- Job: last wheel in a toy clockwork. It throws a pawl to and fro to hold the pace, and must lock when turned backward, so that the train stands still while the spring is wound.
- Datum: this wheel's axis, z toward the knob. Seen from the knob, the wheel runs anticlockwise.
- Pawl: pivots 3.8 mm away. It has two round pallets, 0.8 mm across, z = −3.2 to −2.2. In mid swing both stand 2.75 mm from this axis, 90° apart.
- Driving gear: 24 teeth, module 0.3, 20°, shift −0.45, 4.8 mm away, z = −1.9 to −0.9. This wheel turns three times as fast.
- Bearings: 1.1 mm holes, one in a wall below z = −4.0, one in a partition above z = −0.8, each 1 mm thick.
- Torque up to 0.15 N mm; about 27 turns a second for 7.5 seconds a run.
- 100,000 a year, lightly greased.

Forward throw and backward lock call for saw teeth. The sloping side pushes a pallet outward as the wheel advances. The radial back runs square against a pallet when the wheel is turned the other way.

Six teeth put 60° between tips. The pallets stand 90° apart, one and a half teeth, so one is pushed out while the other drops into a gap. At 27 turns a second that makes about 160 teeth a second. The teeth run from 1.4 to 3.1 mm radius before their corners are rounded to 0.15 mm.

The pinion has 8 teeth, shifted out by 0.45 to suit the driving gear. It sits directly on the star and is 1.3 mm long, so it covers the gear's full width while the star stays 0.3 mm below that gear.

Star, pinion and 1.0 mm pivots are one acetal moulding. It is light and slides easily in ABS bearings. The pallets are acetal too, so wear there needs a test.

CAD program (CadQuery, mm):

```python
"""Escape wheel."""

import math
import cadquery as cq

LEAD = 0.2
PLAY = 0.1
WALL, CASE_X = 1.0, 5.0  # the outer faces of the clockwork's case lie at plus and minus CASE_X
FLOOR_X = CASE_X - WALL
SPRING_W = 3.0
PART_LO = -FLOOR_X + SPRING_W + 2 * PLAY  # lower face of the partition
MODULE, PRESSURE, BACKLASH, TOOTH_ROOT_R = 0.3, 20, 0.06, 0.08
SHIFTED_OUT = (0.45, 0.85, 1.6)
CAM_TEETH = 28
MID_PINION = 8
MID_TEETH = 24
ESCAPE_PINION = 8
TO_MID = -32
TO_ESCAPE = 193
TO_PAWL = 168
GEAR_T = 1.0
LAYER_GAP = 0.3
PIVOT_D = 1.0
PIVOT_L = 0.9
COLLAR_D = 1.6
MID_GEAR_LO = PART_LO - PLAY - GEAR_T
STAR_LO = MID_GEAR_LO - LAYER_GAP - GEAR_T
STAR_TEETH, STAR_TIP, STAR_ROOT, STAR_R = 6, 3.1, 1.4, 0.15  # saw teeth: the ramps throw the pallets out, the square backs stop on them in winding


def polar(r, angle):
    return r * math.cos(math.radians(angle)), r * math.sin(math.radians(angle))


def meshed(angle, teeth, pinion, way):
    """The angle of a pinion that lies toward way from a wheel which stands at angle."""
    return way + 180 + 180 / pinion - (angle - way) * teeth / pinion


CAM_ANGLE = -90
MID_ANGLE = meshed(CAM_ANGLE, CAM_TEETH, MID_PINION, TO_MID)
ESCAPE_ANGLE = meshed(MID_ANGLE, MID_TEETH, ESCAPE_PINION, TO_ESCAPE)


def turned(profile):
    """A body of revolution about z through the (radius, z) corners of its outside."""
    points = [(0, profile[0][1]), *profile, (0, profile[-1][1])]
    return cq.Workplane("XZ").polyline(points).close().revolve(360, (0, 0), (0, 1))


def arbor(low, high):
    """A collar between two walls, with a pivot at each end."""
    r, tip = PIVOT_D / 2, LEAD / 2
    return turned([(r - tip, low - PIVOT_L - PLAY), (r, low - PIVOT_L - PLAY + tip), (r, low), (COLLAR_D / 2, low),
                   (COLLAR_D / 2, high), (r, high), (r, high + PIVOT_L + PLAY - tip), (r - tip, high + PIVOT_L + PLAY)])


def gear(teeth, form, height):
    """Involute teeth, the first on +x."""
    (shift, addendum, dedendum), alpha = form, math.radians(PRESSURE)
    pitch = MODULE * teeth / 2
    base, root, tip = pitch * math.cos(alpha), pitch + MODULE * (shift - dedendum), pitch + MODULE * (shift + addendum)
    involute = lambda a: math.tan(a) - a
    thick = MODULE * (math.pi / 2 + 2 * shift * math.tan(alpha)) - BACKLASH / 2
    half = lambda r: math.degrees(thick / (2 * pitch) + involute(alpha) - involute(math.acos(min(base / r, 1))))
    radii = [base + (tip - base) * f for f in (0, 0.2, 0.6, 1)]
    wheel = cq.Workplane("XY").moveTo(*polar(root, -half(base)))
    for angle in (360 * k / teeth for k in range(teeth)):
        wheel = (
            wheel.lineTo(*polar(base, angle - half(base)))
            .spline([polar(r, angle - half(r)) for r in radii[1:]], includeCurrent=True)
            .lineTo(*polar(tip, angle + half(tip)))
            .spline([polar(r, angle + half(r)) for r in radii[-2::-1]], includeCurrent=True)
            .lineTo(*polar(root, angle + half(base)))
            .lineTo(*polar(root, angle + 360 / teeth - half(base)))
        )
    return (
        wheel.close()
        .extrude(height)
        .edges("|Z")
        .filter(lambda e: math.hypot(e.Center().x, e.Center().y) < root + TOOTH_ROOT_R)
        .fillet(TOOTH_ROOT_R)
    )


star = (
    cq.Workplane("XY", origin=(0, 0, STAR_LO))
    .polyline([polar(r, TO_PAWL - ESCAPE_ANGLE + 360 * k / STAR_TEETH) for k in range(STAR_TEETH) for r in (STAR_ROOT, STAR_TIP)])
    .close()
    .extrude(GEAR_T)
    .edges("|Z")
    .fillet(STAR_R)
)
pinion = gear(ESCAPE_PINION, SHIFTED_OUT, GEAR_T + LAYER_GAP).translate((0, 0, STAR_LO + GEAR_T))

result = arbor(PLAY - FLOOR_X, PART_LO - PLAY).union(star).union(pinion)
```
